In a servo for model aircraft, this gear is the second of four between motor and output. It turns loose on a 0.78 mm steel pin.

All heights are above the thrust face it rests on:
- another gear on the same pin begins at 1.88 mm;
- the driver has 14 teeth, shift +0.25, and stands 4.22 mm toward the motor, with teeth from 0.04 to 1.04 mm; above them it carries a wheel of 2.84 mm tip radius;
- the driven wheel has 42 teeth, shift −0.25, and stands 4.22 mm the other way, with its face from 1.04 to 1.84 mm;
- both have module 0.15 mm and 25° flanks, and both centres include 0.02 mm for backlash;
- a boss leaves 3.4 mm of radius near the deck.

Each step must reduce 3 : 1. The gear sees 3.7 mN·m at a stall and up to 2,500 rpm. Make 100,000 a year.

The driver's teeth are low and the driven wheel is high, so this gear carries its wheel at the bottom and its pinion above. Three to one gives 42 and 14 teeth. The wheel is 6.6 mm across and clears the boss by 0.1 mm; the pinion's 1.25 mm tip radius passes the driver's upper wheel with 0.13 mm to spare.

The wheel is 0.75 mm thick, which in mid-float keeps it 0.25 mm below both wheels that overlap it. The pinion carries about 3.7 / 1.05 = 3.5 N and in mid-float covers the driven face fully; with this gear down on its thrust face, 0.04 mm of that 0.8 mm face is uncovered.

I mould it in acetal with the 0.8 mm bore finished in the tool; at 1.8 mm long the core is short. It floats by 0.04 mm at each end. The gates sit in three dimples in the underside, 0.1 mm deep, so their stubs don't rub on the deck.

The model, in CadQuery:

```python
"""Gear 2. z = 0 is its underside, which in mid-float lies 0.04 mm above the thrust face."""

from math import acos, cos, degrees, pi, radians, sin, tan
import cadquery as cq

LEAD_IN = 0.1


class Teeth:
    def __init__(self, count, module, shift, tip, foot):
        self.count, self.module, self.shift, self.tip, self.foot = count, module, shift, tip, foot


def mesh(counts, module, shift, tips, feet):
    return Teeth(counts[0], module, shift, tips[0], feet[0]), Teeth(counts[1], module, -shift, tips[1], feet[1])


PRESSURE_ANGLE = 25
PINION_2, WHEEL_2 = mesh((14, 42), 0.15, 0.25, (1.3, 1), (0.7, 1.05))
FACE_2 = 0.75
FACE_3 = 0.8
LAYER_GAP = 0.25
GATES, DIMPLE_D, DIMPLE_DEPTH, GATE_ORBIT = 3, 0.8, 0.1, 1.8  # the gates' stubs lie sunk in the wheel's underside


def tip_radius(teeth):
    return teeth.module * (teeth.count / 2 + teeth.tip)


PIN_BORE = 0.8


def polar(radius, angle):
    return radius * cos(radians(angle)), radius * sin(radians(angle))


def toothed(teeth, tooth_at, z=0):
    """An involute spur outline with full round roots, and a tooth centred on the angle tooth_at."""
    count, module, shift, foot = teeth.count, teeth.module, teeth.shift, teeth.foot
    pressure, pitch_r = radians(PRESSURE_ANGLE), module * count / 2
    base_r, foot_r, tip_r = pitch_r * cos(pressure), pitch_r - module * foot, tip_radius(teeth)

    def roll(radius):
        return acos(min(base_r / radius, 1))

    def half_angle(radius):
        return degrees((pi / 2 + 2 * shift * tan(pressure)) / count + tan(pressure) - pressure - tan(roll(radius)) + roll(radius))

    half_gap = radians(180 / count - half_angle(foot_r))
    lean = half_gap + roll(foot_r)
    root_r = foot_r * (cos(half_gap) - sin(half_gap) * (1 - sin(lean)) / cos(lean))
    radii = [foot_r + (tip_r - foot_r) * k / 5 for k in range(6)]
    outline = cq.Workplane("XY", origin=(0, 0, z)).moveTo(*polar(foot_r, tooth_at - half_angle(foot_r)))
    for k in range(count):
        middle = tooth_at + k * 360 / count
        rising, falling = ([polar(r, middle + side * half_angle(r)) for r in radii] for side in (-1, 1))
        outline = (
            outline.spline(rising[1:], includeCurrent=True)
            .threePointArc(polar(tip_r, middle), falling[-1])
            .spline(falling[-2::-1], includeCurrent=True)
            .threePointArc(polar(root_r, middle + 180 / count), polar(foot_r, middle + 360 / count - half_angle(foot_r)))
        )
    return outline.close()


def gap_at(teeth, angle, z=0):
    return toothed(teeth, angle + 180 / teeth.count, z)


def bore(diameter, depth):
    """A hole with a lead-in at its mouth, which is z = 0."""
    radius = diameter / 2
    return (
        cq.Workplane("XZ")
        .polyline([(0, 0), (radius + LEAD_IN, 0), (radius, LEAD_IN), (radius, depth), (0, depth)])
        .close()
        .revolve(360, (0, 0, 0), (0, 1, 0))
    )


wheel = toothed(WHEEL_2, 0).extrude(FACE_2)
pinion = gap_at(PINION_2, 180, FACE_2).extrude(LAYER_GAP + FACE_3)
blank = wheel.union(pinion).cut(bore(PIN_BORE, FACE_2 + LAYER_GAP + FACE_3))

dimples = cq.Workplane("XY").polarArray(GATE_ORBIT, 0, 360, GATES).circle(DIMPLE_D / 2).extrude(DIMPLE_DEPTH)

result = blank.cut(dimples)
```
